This is the airframe of a small indoor quadcopter. It carries everything and keeps the blades off walls. Datum: plan centre, nose toward -y, z = 0 lying 1.5 mm below the motors' mounting faces; the floor is at z -0.55.

Motors stand at x, y = ±28.28, each with three M1.4 threads on a 6.6 mm circle, one pointing outward. Their 3 mm screws must engage 1.5 mm. Propellers of 45 mm sweep z 10.7 to 15.1. Three rubber grommets, bore 2.2, carry the circuit board, and a fourth stands at the nose. They stand from z 11.4 to 15.8, 18.38 mm out along ±x and ±y. The canopy lands there at z 15.8, and its 1.2 mm thread-forming screws reach 2.75 mm down. The board lies at z 12.7 to 14.3, turned 45 degrees, its two front edges 12.9 mm and its two rear edges 13.4 mm from the centre, its front corner cut off square to y at 15.9 mm to clear the nose grommet, with ears of 2.8 mm radius round its three grommets. The motors' plugs hang below it to z 7.6, on both sides of the battery.

Battery packs 15.8 wide, 7.1 to 7.5 thick and 62 long slide in along y below the board, without tools. Loads: 0.5 N lift per motor, 15 N down through the canopy, daily crashes. Stay under 8 g; 20,000 a year.

Daily crashes and an 8 g limit point to polypropylene, which is light and springs back. At 20,000 a year I injection-mould it in one piece.

Four ducts with walls up to 1.2 mm thick clear the blade tips by about 1.3 mm, and their rims at z 15.2 cover the swept height. Four 1.6 mm struts carry each seat, which is 1.5 mm thick so that the screws engage as asked. Webs tie neighbouring ducts together and carry the posts. These are 2.4 mm across, so they stretch the grommets, and have 1 mm pilot holes 3.7 mm deep for the screws.

The pack slides into a cage 16 mm wide. Two straps below it are leaf springs whose humps leave 7.05 mm to the roof, so even a 7.1 mm pack is touched, though lightly. The roof lies between the straps, never over them, so the mould opens straight without slides. The ducts' lower edges are cut back where the long pack passes.

The part in build123d (millimetres):

```python
"""Frame."""

import functools
import math
from build123d import *

WHEELBASE = 80
ARM = WHEELBASE / 2 / math.sqrt(2)  # x and y of each rotor
BOARD_PATTERN = 26  # whoop pattern 26 x 26, turned 45 degrees
POST = BOARD_PATTERN / math.sqrt(2)  # centre to each post
DRAFT = 1
RIM_Z, RIM_R, DUCT_WALL, RIM_EDGE = 15.2, 25.45, 1.2, 0.3
PARTING_Z = RIM_Z - 0.4
DUCT_Z = 9.6  # lower edge of a duct between its struts
SEAT_R, SEAT_T, SEAT_HOLE = 5.5, 1.5, 4
DISH_OUT = [(21.4, 4.6), (24.5, 9.3)]  # (r, z) where the two arcs of the dish end, below
DISH_IN = [(20.6, 5.8), (23.4, 10)]  # and above
STRUT_W, SEAT_BLEND, DUCT_BLEND, WINDOW_R, STRUT_EDGE = 1.6, 8, 3.2, 23.8, 0.35
ARCH_FLAT, ARCH_END, ARCH_END_Z = 6, 13.9, 6.2  # the duct's lower edge sweeps down to each strut
MOTOR_PCD = 6.6
SCREW_CLEAR = 1.6
MARK_D, MARK_DEEP, MARK_R = 2, 0.05, 5  # ejector marks
BRIDGE_Y, BRIDGE_R, BRIDGE_T, BRIDGE_ARC = 37.6, 11.3, 1.4, 100
CHEVRON_Y, CHEVRON_SLOPE, CHEVRON_R, CHEVRON_T = 25.8, 26, 2.5, 2.2
WEB_BLEND, BRIDGE_BLEND = 0.6, 6  # where a web meets a duct, and the bridge's outer face
SPARE_Y, SPARE_D, SPARE_BOSS = 23.6, 1.2, 3
BAR_T, BAR_Z, RIB_T = 1.5, 9.4, 0.95
PAD_Z, PAD_T, PAD_D, PAD_BOSS = 11.4, 0.9, 5.8, 3
POST_D, POST_Z, PILOT_D, PILOT_Z = 2.4, 15.8, 1, 12.1
CELL_W, CELL_H = 16, 7.5
CAGE_WALL, CAGE_L, CAGE_Z, STRAP_W, STRAP_T = 0.9, 20, -0.3, 3.1, 0.9
STRAP_BOW, STRAP_RAMP, STRAP_LIP = 0.45, 0.5, 0.2  # the hump's height, its ramps' length and its height at the edges
STRAP_WAIST, STRAP_WAIST_X = 0.55, 5.8  # the strap is thinnest where it bends least
ROOF_L, ROOF_T, ROOF_WINDOW = 11.8, 1.2, (12.8, 7.8)
ROOF_Z = CAGE_Z + STRAP_T + CELL_H
LEAD_IN, PATH_PLAY = 0.7, 0.4  # the roof's mouths and the pack's way under the ducts are so much higher, and so much wider a side
CAGE_ARCH = 2.4  # the side walls' lower edge rises between the straps, height
LEG_T, LEG_FOOT, LEG_KNEE = 1.7, (12.4, 13.4), (16.9, 6.8)  # along the diagonal
BOARD_REAR = 13.4
UP = (Align.CENTER, Align.CENTER, Align.MIN)


def polar(r, degrees):
    return r * math.cos(math.radians(degrees)), r * math.sin(math.radians(degrees))


def tapered(sketch, z_from, z_to, draft=DRAFT):
    """A prism that has the sketch's size at z_from and narrows toward z_to."""
    with BuildPart() as prism:
        with BuildSketch(Plane.XY.offset(z_from)):
            add(sketch)
            if z_to < z_from:
                mirror(about=Plane.XZ, mode=Mode.REPLACE)
        extrude(amount=abs(z_to - z_from), taper=draft)
        if z_to < z_from:
            return prism.part.rotate(Axis((0, 0, z_from), (1, 0, 0)), 180)
    return prism.part


def dish(floor, arcs, rim_r, above=0):
    """The solid of revolution inside one skin of a duct and its struts."""
    with BuildPart() as solid:
        with BuildSketch(Plane.XZ):
            with BuildLine():
                seat = Line((0, floor), (SEAT_R, floor))
                strut = TangentArc(seat @ 1, arcs[0], tangent=seat % 1)
                knee = TangentArc(strut @ 1, arcs[1], tangent=strut % 1)
                top = knee @ 1 + (Vector(rim_r, RIM_Z) - knee @ 1) * (1 + above / (RIM_Z - arcs[1][1]))
                Polyline(knee @ 1, top, (0, top.Y), (0, floor))
            make_face()
        revolve(axis=Axis.Z)
    return solid.part


def duct_room():
    return dish(SEAT_T, DISH_IN, RIM_R - DUCT_WALL, above=1)


def duct_heart(above=1):
    """The solid inside the middle of the wall: webs and legs end on it."""
    return dish(SEAT_T / 2, [((a + c) / 2, (b + d) / 2) for (a, b), (c, d) in zip(DISH_IN, DISH_OUT)], RIM_R - DUCT_WALL / 2, above)


@functools.cache
def duct_window():
    """The opening between two struts, about +x, with the arch that it leaves under the duct."""
    with BuildSketch() as opening:
        apex = STRUT_W / math.sqrt(2)
        Circle(WINDOW_R)
        Polygon((apex, 0), (apex + 30, -30), (apex + 30, 30), align=None, mode=Mode.INTERSECT)
        fillet(opening.vertices().group_by(Axis.X)[0], SEAT_BLEND)
        fillet([v for v in opening.vertices() if abs(v.Y) > 15], DUCT_BLEND)
    with BuildPart() as window:
        add(tapered(opening.sketch, -1, 12.5))
        with BuildSketch(Plane.YZ.offset(17)):
            with BuildLine():
                flat = Line((-ARCH_FLAT, DUCT_Z), (ARCH_FLAT, DUCT_Z))
                right = TangentArc(flat @ 1, (ARCH_END, ARCH_END_Z), tangent=(1, 0))
                left = TangentArc(flat @ 0, (-ARCH_END, ARCH_END_Z), tangent=(-1, 0))
                Polyline(right @ 1, (ARCH_END, 5.5), (-ARCH_END, 5.5), left @ 1)
            make_face()
        extrude(amount=9)
    return window.part


def duct():
    """One duct with its four struts and motor seat; the strut toward 45 degrees is the outer one."""
    with BuildPart() as guard:
        add(dish(0, DISH_OUT, RIM_R))
        add(duct_room(), mode=Mode.SUBTRACT)
        fillet(guard.edges().group_by(Axis.Z)[-1], RIM_EDGE)
        with PolarLocations(0, 4):
            add(duct_window(), mode=Mode.SUBTRACT)
        fillet([e for e in guard.edges() if math.hypot((e @ 0.5).X, (e @ 0.5).Y) < SEAT_R - 0.5], STRUT_EDGE)
        with PolarLocations(MARK_R - 0.4, 3, 135, 270):
            Cylinder(MARK_D / 2 - 0.2, 2 * MARK_DEEP, mode=Mode.SUBTRACT)
        Cylinder(SEAT_HOLE / 2, 4 * SEAT_T, mode=Mode.SUBTRACT)
        with PolarLocations(MOTOR_PCD / 2, 3, 45):
            Cylinder(SCREW_CLEAR / 2, 4 * SEAT_T, mode=Mode.SUBTRACT)
    return guard.part


def blends(outline, z_low, z_high, radii):
    """The rounded corners in which a web of that outline meets its two ducts; radii: on its inner and its outer side."""
    box = outline.bounding_box()
    with BuildPart() as corners:
        for z, inset in ((z_low, 0.11), (z_high, 0.02)):
            r = DISH_OUT[1][0] + (RIM_R - DISH_OUT[1][0]) * (z - DISH_OUT[1][1]) / (RIM_Z - DISH_OUT[1][1]) - 0.02
            with BuildSketch(Plane.XY.offset(z)) as section:
                offset(outline, -inset, kind=Kind.INTERSECTION)
                with Locations((ARM, ARM), (-ARM, ARM)):
                    Circle(r)
                for side, radius in zip((0, -1), radii):
                    joints = section.vertices().filter_by(lambda v: abs(math.hypot(abs(v.X) - ARM, v.Y - ARM) - r) < 1e-3 and box.min.Y < v.Y < box.max.Y and abs(v.X) < box.max.X)
                    fillet(joints.group_by(Axis.Y, tol_digits=2)[side], radius)
                with Locations((ARM, ARM), (-ARM, ARM)):
                    Circle(r - 0.3, mode=Mode.SUBTRACT)
                with Locations(box.center()):
                    Rectangle(ARM, box.size.Y + 3, mode=Mode.INTERSECT)
        loft(ruled=True)
    return corners.part


@functools.cache
def web():
    """Bridge, chevron, rib and cross bar between the two ducts on the +y side."""
    low, high = DUCT_Z + 0.2, RIM_Z - 0.05
    with BuildPart() as bridge:
        with BuildSketch(Plane.XZ) as section:
            with Locations((BRIDGE_R + BRIDGE_T / 2, high)):
                Trapezoid(BRIDGE_T, high - low, 90 - DRAFT, rotation=180, align=(Align.CENTER, Align.MIN))
            fillet(section.vertices(), RIM_EDGE)
        revolve(axis=Axis.Z, revolution_arc=BRIDGE_ARC)
    with BuildSketch() as bridge_plan:
        with Locations((0, BRIDGE_Y + BRIDGE_R)):
            Circle(BRIDGE_R + BRIDGE_T)
            Circle(BRIDGE_R, mode=Mode.SUBTRACT)
        with Locations((0, BRIDGE_Y)):
            Rectangle(2 * BRIDGE_R, BRIDGE_R - 1, mode=Mode.INTERSECT)
    with BuildSketch() as chevron:
        x, rise = polar(6, CHEVRON_SLOPE)
        Polygon(*((side * x, CHEVRON_Y - drop + abs(side) * rise) for drop, sides in ((CHEVRON_T, (-1, 0, 1)), (0, (1, 0, -1))) for side in sides), align=None)
        fillet(chevron.vertices().filter_by_position(Axis.X, -1, 1).sort_by(Axis.Y)[-1], CHEVRON_R)
    with BuildSketch() as bossed:
        add(chevron.sketch)
        with Locations((0, SPARE_Y)):
            Circle(SPARE_BOSS / 2)
        fillet([v for v in bossed.vertices() if 1.2 < abs(v.X) < 2 and SPARE_Y + 0.1 < v.Y < CHEVRON_Y - 1], 0.8)
    with BuildSketch() as bar:
        with Locations((0, POST)):
            Rectangle(14, BAR_T)
    with BuildSketch() as rib:
        with Locations((0, (POST + SPARE_Y - 1) / 2)):
            Rectangle(RIB_T, SPARE_Y - 1 - POST)
    with BuildPart() as ties:
        with Locations(Pos(0, BRIDGE_Y + BRIDGE_R) * Rot(0, 0, 270 - BRIDGE_ARC / 2)):
            add(bridge.part)
        add(tapered(bossed.sketch, high, low))
        with Locations(*[(side * 3.2, CHEVRON_Y + 0.3, low) for side in (1, -1)]):
            Cylinder(MARK_D / 2 - 0.25, 2 * MARK_DEEP, mode=Mode.SUBTRACT)
        add(tapered(bar.sketch, PARTING_Z, BAR_Z))
        add(tapered(rib.sketch, PAD_Z, low))
        with BuildSketch(Plane.XY.offset(PAD_Z)):
            with Locations((0, POST)):
                Circle(PAD_D / 2)
                Rectangle(PAD_D + 1, PAD_D, align=(Align.CENTER, Align.MAX), mode=Mode.SUBTRACT)
                Circle(PAD_BOSS / 2)
        extrude(amount=-PAD_T)
        with Locations((0, POST, BAR_Z)):
            Cylinder(BAR_T / 2 + 0.23, PAD_Z - BAR_Z - 0.3, align=UP)
        with Locations((ARM, ARM), (-ARM, ARM)):
            add(duct_heart(), mode=Mode.SUBTRACT)
        add(blends(bridge_plan.sketch, low + 0.12, high - 0.23, (WEB_BLEND, BRIDGE_BLEND)))
        add(blends(chevron.sketch, low + 0.12, high - 0.23, (WEB_BLEND, 2 * WEB_BLEND)))
    return ties.part


def board_recess():
    """The room over the webs and cage in which the board lies, in two steps."""
    with BuildSketch() as upper:
        Rectangle(2 * POST + 4, 2 * POST + 4)
        with PolarLocations(POST, 4):
            Circle(PAD_D / 2 + 0.6)
        with GridLocations(2 * ARM, 2 * ARM, 2, 2):
            Circle(RIM_R + 0.1, mode=Mode.SUBTRACT)
    with BuildSketch() as lower:
        RectangleRounded(2 * BOARD_REAR + 2, 2 * BOARD_REAR + 2, 6, rotation=45)
    with BuildPart() as recess:
        add(tapered(upper.sketch, RIM_Z + 0.5, PAD_Z))
        add(tapered(lower.sketch, PAD_Z, ROOF_Z + ROOF_T))
    return recess.part


def under_strap():
    """All that lies under the rear strap's upper face."""
    near, far, half = CAGE_L / 2 - STRAP_W, CAGE_L / 2, CELL_W / 2 + 0.15
    z, waist, end = CAGE_Z + STRAP_T, CAGE_Z + STRAP_WAIST, half + 2
    with BuildPart() as solid:
        for y, bow in ((near - 1, STRAP_LIP), (near - 0.15, STRAP_LIP), (near + STRAP_RAMP, STRAP_BOW), (far - STRAP_RAMP, STRAP_BOW), (far - 0.05, STRAP_LIP), (far + 2, STRAP_LIP)):
            with BuildSketch(Plane.XZ.offset(-y)):
                with BuildLine():
                    Spline((-half, z), (-STRAP_WAIST_X, waist), (0, z + bow), (STRAP_WAIST_X, waist), (half, z), tangents=[(1, 0), (1, 0)])
                    Polyline((half, z), (end, z), (end, CAGE_Z - 2), (-end, CAGE_Z - 2), (-end, z), (-half, z))
                make_face()
        loft(ruled=True)
    return solid.part


CAGE_FLOOR = Plane.XY.offset(CAGE_Z)
SHUT_OFF = math.degrees(math.atan2(CAGE_L / 2 - STRAP_W - ROOF_L / 2, ROOF_Z + LEAD_IN - CAGE_Z))  # lean of the plane from a strap's inner edge to the roof's end


def walls(part):
    """The faces that stand up, in groups from nose to tail."""
    return part.faces().filter_by(Plane.XY, reverse=True).group_by(Axis.Y, tol_digits=2)


@functools.cache
def strap_room():
    """The part of the cell's slot over the rear strap; it opens upward, and its mouth flares."""
    half, mouth = CELL_W / 2, CAGE_L / 2 - 0.55
    side = [(half, CAGE_L / 2 - STRAP_W), (half, mouth), (half + 0.4, mouth + 0.7)]
    with BuildPart() as room:
        with BuildSketch(CAGE_FLOOR):
            Polygon(*side, *((-x, y) for x, y in side[::-1]), align=None)
        extrude(amount=ROOF_Z + ROOF_T + 0.5 - CAGE_Z)
        for group, angle in enumerate((SHUT_OFF, 0.6, DRAFT, 3)):
            draft(walls(room)[group], CAGE_FLOOR, -angle)
        add(under_strap(), mode=Mode.SUBTRACT)
    return room.part


def roof_room():
    """The part of the cell's slot under the roof; it opens downward."""
    with BuildPart() as room:
        with BuildSketch(CAGE_FLOOR):
            Rectangle(CELL_W + 0.18, CAGE_L - 2 * STRAP_W)
        extrude(amount=ROOF_Z - CAGE_Z)
        for group, angle in enumerate((SHUT_OFF, 0.6, SHUT_OFF)):
            draft(walls(room)[group], CAGE_FLOOR, angle)
    return room.part


def cell_path():
    """The pack's way under the ducts, behind the cage."""
    with BuildPart() as path:
        with BuildSketch(Plane.XZ.offset(-CAGE_L / 2 - 3)) as section:
            with Locations((0, ROOF_Z + LEAD_IN)):
                Trapezoid(CELL_W + 2 * PATH_PLAY + 3, CELL_H / 2, 68, align=(Align.CENTER, Align.MAX))
            fillet(section.vertices().group_by(Axis.Y)[-1], 1)
        extrude(amount=-WHEELBASE / 2)
    return path.part


@functools.cache
def cage():
    with BuildSketch() as plan:
        Rectangle(CELL_W + 2 * CAGE_WALL + 0.2, CAGE_L + 0.2)
    with BuildPart() as leg:
        for z, inner, outer in ((CAGE_Z + 0.5, *LEG_FOOT), (LEG_KNEE[1], LEG_FOOT[0] - 0.1, LEG_KNEE[0]), (DUCT_Z, LEG_FOOT[0] - 0.15, LEG_KNEE[0] + 0.1), (PARTING_Z, LEG_FOOT[0] - 0.2, LEG_KNEE[0] + 0.2)):
            with BuildSketch(Plane.XY.offset(z)):
                with Locations((inner, 0)):
                    Rectangle(outer - inner, LEG_T + z / 30, align=(Align.MIN, Align.CENTER))
        loft(ruled=True)
        with Locations((WHEELBASE / 2, 0)):
            add(duct_heart(), mode=Mode.SUBTRACT)
    with BuildPart() as box:
        add(tapered(plan.sketch, ROOF_Z + ROOF_T, CAGE_Z, 0.7))
        with PolarLocations(0, 4, 45):
            add(leg.part)
        with PolarLocations(0, 2):
            add(strap_room(), mode=Mode.SUBTRACT)
        with Locations((0, 0, CAGE_Z)), GridLocations(CELL_W - 2.4, CAGE_L - STRAP_W, 2, 2):
            Cylinder(MARK_D / 2 + 0.25, 2 * MARK_DEEP, mode=Mode.SUBTRACT)
        add(roof_room(), mode=Mode.SUBTRACT)
        with BuildSketch(Plane.YZ):
            with Locations((ROOF_L / 2, ROOF_Z + LEAD_IN), (-ROOF_L / 2, ROOF_Z + LEAD_IN)):
                Trapezoid(4, 1, 30, align=(Align.CENTER, Align.MAX))  # its flat top spares the core a knife edge
        extrude(amount=CELL_W / 2 - 0.05, both=True, mode=Mode.SUBTRACT)
        with BuildSketch(Plane.YZ):
            with Locations((0, CAGE_Z - 0.2)):
                Trapezoid(CAGE_L - 2 * STRAP_W, CAGE_ARCH, 45, align=(Align.CENTER, Align.MIN))
        extrude(amount=CELL_W, both=True, mode=Mode.SUBTRACT)
        with BuildSketch(Plane.XY.offset(ROOF_Z)):
            SlotOverall(*ROOF_WINDOW)
        extrude(amount=2 * ROOF_T, mode=Mode.SUBTRACT)
    return box.part


@functools.cache
def make_frame():
    with BuildPart() as frame:
        add(cage())
        with PolarLocations(0, 4):
            add(web())
        add(board_recess(), mode=Mode.SUBTRACT)
        for quarter in range(4):
            with Locations(Rot(0, 0, 90 * quarter) * Pos(ARM, ARM)):
                add(duct())
        with PolarLocations(0, 2):
            add(cell_path(), mode=Mode.SUBTRACT)
        with Locations((0, 0, PAD_Z)), PolarLocations(POST, 4):
            Cone(POST_D / 2 + 0.04, POST_D / 2 - 0.04, POST_Z - PAD_Z, align=UP)
        chamfer(frame.edges().group_by(Axis.Z)[-1], 0.15)
        with Locations((0, 0, PILOT_Z)), PolarLocations(POST, 4):
            Cylinder(PILOT_D / 2, POST_Z, align=UP, mode=Mode.SUBTRACT)
        with Locations((0, 0, DUCT_Z)), PolarLocations(SPARE_Y, 4):
            Cone(SPARE_D / 2 + 0.04, SPARE_D / 2 - 0.04, RIM_Z - DUCT_Z, align=UP, mode=Mode.SUBTRACT)
    return frame.part


result = make_frame()
```
